The right side plate of a camera drone's nose holds one side of the flight camera and one end of the bar under a 160 g action camera, which weighs 16 N at full lift; 1,500 are made a year. With x outboard from the centreline, y aft from the craft's middle and z from the ground, its inner face is at x 11.5, and it stands on a deck at z 13.5 with M2.5 screws from below at x 13.55, y −60.3 and −51.5. An M3 screw enters from the top plate, whose underside is at z 36.5, at (14.25, −33.4); the 5 mm bar ends at y −51.5, z 34 with an M3 screw; the camera pivots at y −68.6, z 26.2 in a soft damper with a 1 mm flange, which must slide 2 mm inward without turning; and outside lie a soft red lens, lit from within, and a side cover with an M1.6 screw at y −54.2, z 24.

Small threads in the edges and pockets of several depths suit milling from 6061-T6, with no mould to pay for. The plate is 5.5 mm thick.

Its outside is sunk 1.4 mm for the lens and the cover's nose, which leaves a 4.1 mm web. The M2.5 holes leave only 0.8 mm of metal toward the inner face, and the front one opens into a window about 4 mm up, so these screws are tightened gently. The M3 hole at the back lies in the full thickness.

The damper's pocket has five corners, so the damper cannot turn. A step 3 mm deep takes the 1 mm flange and its 2 mm of travel. Three windows pass light to the lens, and 0.6 mm chamfers on their inner edges give it something to button into. The bar's screw is countersunk 0.4 mm below the lens's seat.

The nose is bevelled on both sides, with three shallow flutes as decoration.

CAD program (CadQuery, mm):

```python
"""Right cheek: the left one, mirrored. It lies on -x, so the brief's x, outboard, is -x in the result."""

import math
import cadquery as cq

BOTTOM_T = 3
ARM_T = 6
MIDDLE_T = 2.5
STACK_ROOM = 23
Z_BOTTOM = 2
Z_ARM = Z_BOTTOM + BOTTOM_T
Z_MIDDLE = Z_ARM + ARM_T
Z_DECK = Z_MIDDLE + MIDDLE_T
Z_TOP = Z_DECK + STACK_ROOM
M3, M25, M16 = 3, 2.5, 1.6
SINK_D, SINK_HOLE = 6, 3.3  # seat of a DIN 7991 M3 head
CHEEK_IN, CHEEK_OUT, CHEEK_FLOOR = 11.5, 17, 15.6
NOSE, BROW, CROWN, TOE_Y = (-82.7, 22.6), (-76.3, 33.4), (-54.5, 39.7), -69.2
CHEEK = [(*NOSE, 1), (-82.4, 20.9, 1), (-73.3, Z_MIDDLE, 1), (TOE_Y, Z_MIDDLE), (TOE_Y, Z_DECK, 0.8), (-48.4, Z_DECK), (-48.4, 26, 2), (-44, 29.6, 2),
         (-30.1, 32.8, 0.5), (-28.5, Z_TOP), (-40.3, Z_TOP, 1.3), (-40.3, CROWN[1], 0.5), CROWN, BROW]
PANEL_SEAT = [(-61.9, 25.5, 1), (-46, 13.1), (-38, 13.1), (-38, 31)]
NOSE_BEVEL_OUT, NOSE_BEVEL_IN, BROW_BEVEL = 2.5, 1.5, 0.8
FLUTES, FLUTE_Z, FLUTE_PITCH, FLUTE_D = 3, 24.9, 2.8, 1.5  # round-bottomed, across the outer nose bevel
FLUTE_RUN = [(14.7, -1), (18.1, 5)]  # their centre line: x, and y behind the nose's edge
LENS = [(-78.6, 20.3, 0.8), (-72.6, 14.4, 2), (-69.5, 15.6, 2), (-62, 15.8, 1), (-60.8, 16.8, 1), (-58.5, 16.8, 1), (-56, 15.6, 1), (-51.3, 15.6, 0.8),
        (-63.6, 23.3, 2.5), (-62.2, 26.9, 2), (-42.6, 32, 1), (-42.6, 38.2, 1), (-53.7, 38.2, 5), (-71.5, 32.2, 1)]
DAMPER_WINDOW = [(-72.3, 30.8, 2), (-72.3, 19.6, 1.8), (-68.5, 19.6, 2), (-63.2, 27.8, 1.6), (-68, 30.8, 3)]
LIGHT_WINDOWS = [[(-68.5, 32.4), (-60.2, 35.5), (-56.6, 28.8), (-61, 28.4), (-63.5, 31)], [(-73.9, 27), (-78, 20.3), (-72.2, 14.9), (-70.8, 16.6), (-73.9, 18.8)],
                 [(-64.2, 17.6), (-58.1, 17.6), (-56.4, 16.2), (-53.1, 16.2), (-63.2, 22.5), (-65.4, 20.4)]]  # the last reaches back to its LED, behind the camera
WINDOW_CHAMFER = 0.6
WINDOW_R = 0.8  # corners rounded for the cutter
DAMPER_FLANGE = 0.6
DAMPER_FLANGE_T = 1
CAMERA_WIDTH = 19  # the narrowest
CAMERA_DRAW = CHEEK_IN - CAMERA_WIDTH / 2
CROSS_BAR = (-51.5, 34)
CROSS_BAR_SUNK = 0.4  # the heads of its screws lie this far under the lenses
PANEL_SCREW = (-54.2, 24)
CHEEK_FOOT_X = 13.55
CHEEK_FOOT_Y = (-60.3, -51.5)
CHEEK_FOOT_DEPTH = 5.8
MOUNT_SCREW, MOUNT_THREAD = (14.25, -33.4), 4.5


def side_plane(x):
    return cq.Workplane("YZ", origin=(x, 0, 0))


def outline(x, corners):
    """A closed wire at x through corners (a, b) or (a, b, radius), with an arc wherever a radius is given."""
    points = [cq.Vector(*c[:2]) for c in corners]
    ends = []
    for before, at, after, corner in zip(points[-1:] + points, points, points[1:] + points[:1], corners):
        if len(corner) == 2:
            ends.append((at, None, at))
            continue
        back, on = (before - at).normalized(), (after - at).normalized()
        half, r = back.getAngle(on) / 2, corner[2]
        ends.append((at + back * (r / math.tan(half)), at + (back + on).normalized() * (r / math.sin(half) - r), at + on * (r / math.tan(half))))
    path = side_plane(x).moveTo(ends[-1][2].x, ends[-1][2].y)
    for start, middle, end in ends:
        path = path.lineTo(start.x, start.y)
        if middle is not None:
            path = path.threePointArc((middle.x, middle.y), (end.x, end.y))
    return path.close()


def bevel(a, b, x, size, way):
    """The wedge that takes a 45 degree bevel off the edge from a to b, in the cheek's face at x."""
    a, b = cq.Vector(x, *a), cq.Vector(x, *b)
    along = (b - a).normalized()
    inward = along.cross(cq.Vector(1, 0, 0))
    corners = [(size + 1, -way), (-1, way * (size + 1)), (-1, -way)]
    return cq.Workplane(cq.Plane(a - along * 5, inward, along)).polyline(corners).close().extrude((b - a).Length + 10)


def light_windows():
    return [[(*corner, WINDOW_R) for corner in window] for window in LIGHT_WINDOWS]


def flute_lines():
    """The two ends of each flute's centre line."""
    heights = [FLUTE_Z + k * FLUTE_PITCH for k in range(FLUTES)]
    rake = (BROW[0] - NOSE[0]) / (BROW[1] - NOSE[1])
    return [[cq.Vector(x, NOSE[0] + (z - NOSE[1]) * rake + y, z) for x, y in FLUTE_RUN] for z in heights]


def make_left_cheek():
    part = outline(CHEEK_IN, CHEEK).extrude(CHEEK_OUT - CHEEK_IN)
    for window in light_windows():
        part = part.cut(outline(CHEEK_IN, window).extrude(CHEEK_OUT - CHEEK_IN))
    window_edges = [edge for wire in part.faces("<X").val().innerWires() for edge in wire.Edges()]
    part = part.newObject(window_edges).chamfer(WINDOW_CHAMFER)

    part = part.cut(outline(CHEEK_FLOOR, DAMPER_WINDOW).extrude(CHEEK_IN - CHEEK_FLOOR))
    part = part.cut(outline(CHEEK_FLOOR, DAMPER_WINDOW).offset2D(DAMPER_FLANGE, "intersection").extrude(-DAMPER_FLANGE_T - CAMERA_DRAW))
    for recess in (LENS, PANEL_SEAT):
        part = part.cut(outline(CHEEK_FLOOR, recess).extrude(CHEEK_OUT - CHEEK_FLOOR))

    part = part.cut(bevel(NOSE, BROW, CHEEK_OUT, NOSE_BEVEL_OUT, 1))
    part = part.cut(bevel(NOSE, BROW, CHEEK_IN, NOSE_BEVEL_IN, -1))
    part = part.cut(bevel(BROW, CROWN, CHEEK_OUT, BROW_BEVEL, 1))
    for start, end in flute_lines():
        part = part.cut(cq.Workplane(cq.Plane(start, normal=end - start)).circle(FLUTE_D / 2).extrude((end - start).Length))

    part = part.copyWorkplane(side_plane(CHEEK_FLOOR)).pushPoints([CROSS_BAR]).cskHole(SINK_HOLE, SINK_D + 2 * CROSS_BAR_SUNK, 90)
    part = part.copyWorkplane(side_plane(CHEEK_FLOOR)).pushPoints([PANEL_SCREW]).hole(M16)
    feet = [(CHEEK_FOOT_X, y) for y in CHEEK_FOOT_Y]
    part = part.cut(cq.Workplane("XY", origin=(0, 0, Z_DECK)).pushPoints(feet).circle(M25 / 2).extrude(CHEEK_FOOT_DEPTH))
    part = part.cut(cq.Workplane("XY", origin=(*MOUNT_SCREW, Z_TOP)).circle(M3 / 2).extrude(-(MOUNT_THREAD + 2.5)))
    return part


result = make_left_cheek().mirror("YZ")
```
